A 618 VA three-phase control transformer needs the core layer that runs through all three coils and joins them at one end, while a straight packet of 150 x 30 mm closes the other end. Sixteen such layers, laced from alternate ends, fill a stack of 42 mm, so 32,000 are needed a year, and no new die may be bought for the sheets. Measured from the core's centre, the coil axes lie at 0 and ±60 mm; the bobbins are 89.5 mm long with bores of 30.3 x 42.3 mm at the narrowest, and a wrapped coil is 58.8 mm wide. Clamp bolts in 7.5 mm sleeves pass at ±60 mm across and 60 mm above and below the centre. Each coil has 342 turns on 127 V at 50 Hz, which can run 10% high.

The flux has to pass three limbs and a yoke with little loss, using sheets that can already be had. Each packet is therefore five 0.5 mm sheets of M400-50A, stamped to a standard three-limb outline. Their coating keeps eddy currents within each sheet.

The limbs are 30 mm wide, which fits the 30.3 mm bore. Eighty sheets give 30 x 40 = 1200 mm² of steel, so the peak flux density is 127 / (4.44 x 50 x 342 x 0.0012) = 1.39 T, or 1.53 T on high mains. The three fluxes sum to zero, so the yoke carries no more than one limb does and is also 30 mm wide.

The windows are 30 x 90 mm. That leaves 0.5 mm over the bobbin's length and 1.2 mm between neighbouring coils. The outer two 8 mm holes clear the bolt sleeves; the middle one comes with the standard outline and stays empty.

The model, in build123d:

```python
"""E packet. The origin is the middle of its yoke and the limbs point to +Y; the core's centre lies at y = 60."""

from build123d import *

LIMB = 30
WINDOW_H = 90
COIL_PITCH = 2 * LIMB
CORE_L = 5 * LIMB
CORE_HOLE = 8
STACK = 42
PACKETS = 16
PACKET_T = STACK / PACKETS
COIL_X = (-COIL_PITCH, 0, COIL_PITCH)


def make_i_packet():
    with BuildPart() as packet:
        with BuildSketch():
            Rectangle(CORE_L, LIMB)
            with GridLocations(COIL_PITCH, 0, 3, 1):
                Circle(CORE_HOLE / 2, mode=Mode.SUBTRACT)
        extrude(amount=PACKET_T / 2, both=True)
    return packet.part


with BuildPart() as packet:
    add(make_i_packet())
    with Locations([(x, (LIMB + WINDOW_H) / 2) for x in COIL_X]):
        Box(LIMB, WINDOW_H, PACKET_T)

result = packet.part
```
